- In a robot joint, this part sits between output flange and gear cup and clamps the output bearing's inner ring.
- Datum: the face on which it meets the flange. Heights run toward the gear.
- Bearing: 60 mm bore, far face at 4.0. A shim, 60 x 71 mm and nominally 0.3 thick, lies on it and is peeled to set the clamping.
- Gear cup: its boss is 40 mm across, seats at 4.0 and must be centred. The cup's thin floor begins at 7.2 outside the boss.
- Eight M6 screws pass through on a 30 mm circle, first at 22.5°, and two 4 mm dowels on a 34 mm circle at 0° and 180°. The dowels' spacing scatters.
- A 17 mm tube runs through the middle.
- Tilting moment up to 200 N m, torque up to 200 N m.
- 1500 needed yearly.

The hub has to centre two things and pull on a third. A 59.96 mm pilot enters the bearing's bore, and a recess 40.04 mm wide takes the gear's boss, so gear and bearing share one axis. Both can be turned to close limits.

A lip 71 mm across reaches over the shim. Its underside is at 4.28 mm, 0.02 under the nominal stack, so the ring is nipped before the faces close. The lip is only 2 mm thick, because the gear cup's floor begins 0.9 mm above it.

The tilting moment loads that lip with 200,000 / (π x 32.75²) = 59 N per mm, on a lever of 2.75 mm. That bends it with about 240 MPa. 6061 would be near its yield, so I use 7075-T6.

The screws get plain 6.6 mm holes. The dowels get radial slots, since the pilot already fixes the centre.

The part in FreeCAD (millimetres):

```python
"""Large clamp hub. z = 0 is the joint housing's output face, so the face that meets the flange, the brief's datum, lies at z = 15; +z runs toward the gear."""

import math

import FreeCAD as App
import Part
from FreeCAD import Vector

FIT = 0.02
SHIM, NIP = 0.3, 0.04  # the inner ring's shim is peeled until flange and hub nip the ring by this
LEAD_IN = 0.5
SLOT_PLAY, SLOT_TRAVEL = 0.02, 0.6  # a dowel's room across its slot and along it
retainer_t = 6
roller_in, roller_t = 30, 13  # crossed rollers 60 x 90 x 13
hub_z, hub_lip, hub_lip_t = 15, 35.5, 2
cup_z, boss, boss_pcr, boss_m, boss_screws = 19, 20, 15, 6, 8  # strain wave set 25
dowel, dowel_r = 4, 17
tube = 8.5
DOWEL_PAIR = (0, 180)
roller_z = retainer_t + roller_t  # shoulder of the output bearing
METRIC = {6: (1, 6.6, 10, 11, 5)}


def sin(degrees):
    return math.sin(math.radians(degrees))


def cos(degrees):
    return math.cos(math.radians(degrees))


def polar(r, angles, z=0):
    return [Vector(r * cos(a), r * sin(a), z) for a in angles]


def spaced(count):
    """Even angles that straddle the x axis."""
    return [(k + 0.5) * 360 / count for k in range(count)]


def eased(*corners):
    """A half section from its corners (r, z); a third number chamfers that corner."""
    points = []
    for k, (r, z, *chamfered) in enumerate(corners):
        for other in (corners[k - 1], corners[(k + 1) % len(corners)]) if chamfered else ():
            share = chamfered[0] / math.dist((r, z), other[:2])
            points.append((r + (other[0] - r) * share, z + (other[1] - z) * share))
        if not chamfered:
            points.append((r, z))
    return points


def half_section(points):
    corners = [Vector(r, 0, z) for r, z in points]
    return Part.Face(Part.makePolygon(corners + corners[:1]))


def bored(spot, d, depth):
    return Part.makeCylinder(d / 2, depth, spot - Vector(0, 0, depth))


def slotted(spot, d, depth):
    """A slot down from the spot: its flanks hold a dowel of diameter d, and its length takes up the scatter of the dowel's place."""
    x, r = SLOT_TRAVEL / 2, (d + SLOT_PLAY) / 2
    p1, p2 = spot + Vector(-x, -r, 0), spot + Vector(x, -r, 0)
    p3, p4 = spot + Vector(x, r, 0), spot + Vector(-x, r, 0)
    outline = Part.Wire([
        Part.LineSegment(p1, p2).toShape(),
        Part.Arc(p2, spot + Vector(x + r, 0, 0), p3).toShape(),
        Part.LineSegment(p3, p4).toShape(),
        Part.Arc(p4, spot + Vector(-x - r, 0, 0), p1).toShape(),
    ])
    return Part.Face(outline).extrude(Vector(0, 0, -depth))


def dowel_spots(z):
    """Two dowels clock flange, hub, flexspline and nut ring, and back up the screws. Flange and hub are centred by their pilots, and take the dowels in radial slots."""
    return polar(dowel_r, DOWEL_PAIR, z)


def clamp_hub_section():
    top, pilot, bore, shoulder = roller_z + SHIM + hub_lip_t, roller_in - FIT, tube + 0.5, roller_z + SHIM - NIP / 2
    return eased(
        (bore, hub_z, LEAD_IN), (pilot, hub_z, LEAD_IN), (pilot, shoulder), (hub_lip, shoulder),
        (hub_lip, top, 0.3), (boss + FIT, top, LEAD_IN), (boss + FIT, cup_z), (bore, cup_z),
    )


hub = half_section(clamp_hub_section()).revolve(Vector(0, 0, 0), Vector(0, 0, 1), 360)
holes = [bored(p, METRIC[boss_m][1], cup_z - hub_z) for p in polar(boss_pcr, spaced(boss_screws), cup_z)]
slots = [slotted(p, dowel, cup_z - hub_z) for p in dowel_spots(cup_z)]
hub = hub.cut(holes + slots)

result = hub
Part.show(result)
```
